A thin film mirror must stand at 45° in the X-ray beam to throw a lamp's light along the same path. Design its holder; six a year.

Datum: the beam axis, where it crosses the flat foot of a steel housing; z up, lamp on the +y side.
- The mirror's plane crosses the axis at z = 53.5 and falls toward -y.
- The housing bore is 98 across, opening at 45° to 114 at the foot, and closed above z = 89.5.
- Two M4 threads in the foot at (±7, -79).
- A chamber 140 across sits 2 mm below the foot.
- The foot rests on a plate with a bore of 180 round the axis; the holder must stay inside it.
- The beam starts at z = 196.5. On its x and y axes it spreads 0.2 mm per mm to each side, and there nothing but film may cross it. Its field is square, but toward the corners a round cone stops it at 0.25 mm per mm from the axis.

The film weighs a few grams. The holder turns with the machine and must keep its angle in radiation for years.

Only 2 mm is free under the housing, so the holder is a single 1 mm sheet of 304 stainless, laser-cut and folded once. Metal keeps its angle under radiation where a plastic holder may not.

An oval ring carries the film, glued to a 2 mm rim. Its opening is 78 wide and 106 long, set off-centre down the slope because the beam is wider there: on the y axis the beam reaches 51 mm down and 34 mm up, and the opening reaches 64 and 42.

A neck 26 wide folds at y = -53.5, inside the bevelled mouth, and runs out flat under the foot to two 4.5 mm holes. The screw heads lie beyond the chamber's edge.

The lower corners of the field set that size. A 6 mm rim round an opening 72 wide and 97 long would cross the beam there by up to 4 mm. The beam would meet the sheet aslant and pass 1.8 mm of steel, which takes about 5 % of it, and the lamp's light would be lost there too. Through the larger opening the whole field passes while its sides lie along x and y, and the ring still clears the bore by 1 mm. Ring and film weigh about 8 g, which bends the ring by about 0.2 mm at its far end. That tilts the film by about 0.1°, one way with the machine upright and the other way upside down, and shifts the light's edge at the patient by a little over 1 mm each way. The trade allows 2 mm, so the lamp must be set with the machine turned on its side, where the film does not tilt. The film's designer is asked for a film 81 wide and 109 long, which leaves 0.5 mm of the rim bare all round.

One miss remains. The blocks that shape the field turn about the beam axis, under the holder. When they turn a corner down the slope, the beam reaches 69 mm down at the lower face of the sheet, 5 mm past the opening, and the steel takes about 5 % of it and the lamp's light. No sound ring avoids that in a bore of 98: where the bevel ends, at z = 8, only 1.9 mm lies between the cone and the bore. A bore of about 104 would make room. The lead engineer must choose between that bore and the loss. The dose in those corners must still be measured.

The part in FreeCAD (millimetres):

```python
"""Mirror frame."""

import FreeCAD as App
import Part
from FreeCAD import Vector
from math import cos, radians, sin, tan

SIDES = (1, -1)
ISO = 1350  # height above the floor of the axis about which the machine turns
DATUM = 1300  # height above the floor from which the heights below count
AXIS_H = ISO - DATUM
TARGET_H = AXIS_H + 1000
CLEAR = {3: 3.4, 4: 4.5, 5: 5.5, 6: 6.6, 8: 9, 10: 11, 12: 13.5, 16: 17.5, 20: 22, 24: 25}
REGISTER = 2.5
HEAD_PLATE_H = 816
HEAD_PLATE_T = 40
HEAD_TOP = HEAD_PLATE_H + HEAD_PLATE_T
HOUSING_FOOT = HEAD_TOP - REGISTER
LAMP_Y = 143  # from the mirror, which lies as far under the target: the light falls as the beam does
MIRROR_H = TARGET_H - LAMP_Y
MIRROR_T, MIRROR_ENDS, MIRROR_OPENING, MIRROR_RIM, MIRROR_FOOT, MIRROR_SCREW = 1, ((0, -25), (0, 3)), 78, 2, (13, -86), (7, -79)  # the opening clears the corners of a field that lies square to x and y


def pairs(*points):
    """Each point and its mirror image across x = 0."""
    return [(side * x, y) for x, y in points for side in SIDES]


def slot(start, end, width):
    a, b = Vector(*start), Vector(*end)
    along = (b - a).normalize() * (width / 2)
    across = Vector(-along.y, along.x, 0)
    edges = [
        Part.LineSegment(a - across, b - across).toShape(),
        Part.Arc(b - across, b + along, b + across).toShape(),
        Part.LineSegment(b + across, a + across).toShape(),
        Part.Arc(a + across, a - along, a - across).toShape(),
    ]
    return Part.Face(Part.Wire(edges))


def folded(half, start, knee, rise, thickness, radius):
    """The bent sheet of the foot: flat from start to the knee, then up at 45 degrees."""
    centre = Vector(-half, knee - radius * tan(radians(22.5)), radius)

    def on_bend(r, angle):
        return centre + Vector(0, r * sin(radians(angle)), -r * cos(radians(angle)))

    outer = radius + thickness
    top = Vector(-half, knee + rise, rise)
    under = top + Vector(0, sin(radians(45)), -cos(radians(45))) * thickness
    foot, sole = Vector(-half, start, 0), Vector(-half, start, -thickness)
    edges = [
        Part.LineSegment(foot, on_bend(radius, 0)).toShape(),
        Part.Arc(on_bend(radius, 0), on_bend(radius, 22.5), on_bend(radius, 45)).toShape(),
        Part.LineSegment(on_bend(radius, 45), top).toShape(),
        Part.LineSegment(top, under).toShape(),
        Part.LineSegment(under, on_bend(outer, 45)).toShape(),
        Part.Arc(on_bend(outer, 45), on_bend(outer, 22.5), on_bend(outer, 0)).toShape(),
        Part.LineSegment(on_bend(outer, 0), sole).toShape(),
        Part.LineSegment(sole, foot).toShape(),
    ]
    return Part.Face(Part.Wire(edges)).extrude(Vector(2 * half, 0, 0))


def mirror_place():
    """The back of the mirror's frame, where the beam crosses it, from the housing's foot."""
    return App.Placement(Vector(0, 0, MIRROR_H - HOUSING_FOOT), App.Rotation(Vector(1, 0, 0), 45))


(half, start), knee = MIRROR_FOOT, HOUSING_FOOT - MIRROR_H
down = Vector(0, 0, -MIRROR_T)
place = mirror_place().toMatrix()

foot = folded(half, start, knee, 12, MIRROR_T, 1.5)
rim = slot(*MIRROR_ENDS, MIRROR_OPENING + 2 * MIRROR_RIM).extrude(down).transformed(place)
opening = slot(*MIRROR_ENDS, MIRROR_OPENING).extrude(down).transformed(place)

frame = foot.fuse(rim).removeSplitter().cut(opening)
for x, y in pairs(MIRROR_SCREW):
    frame = frame.cut(Part.makeCylinder(CLEAR[4] / 2, MIRROR_T, Vector(x, y, -MIRROR_T)))

result = frame.removeSplitter()
Part.show(result)
```
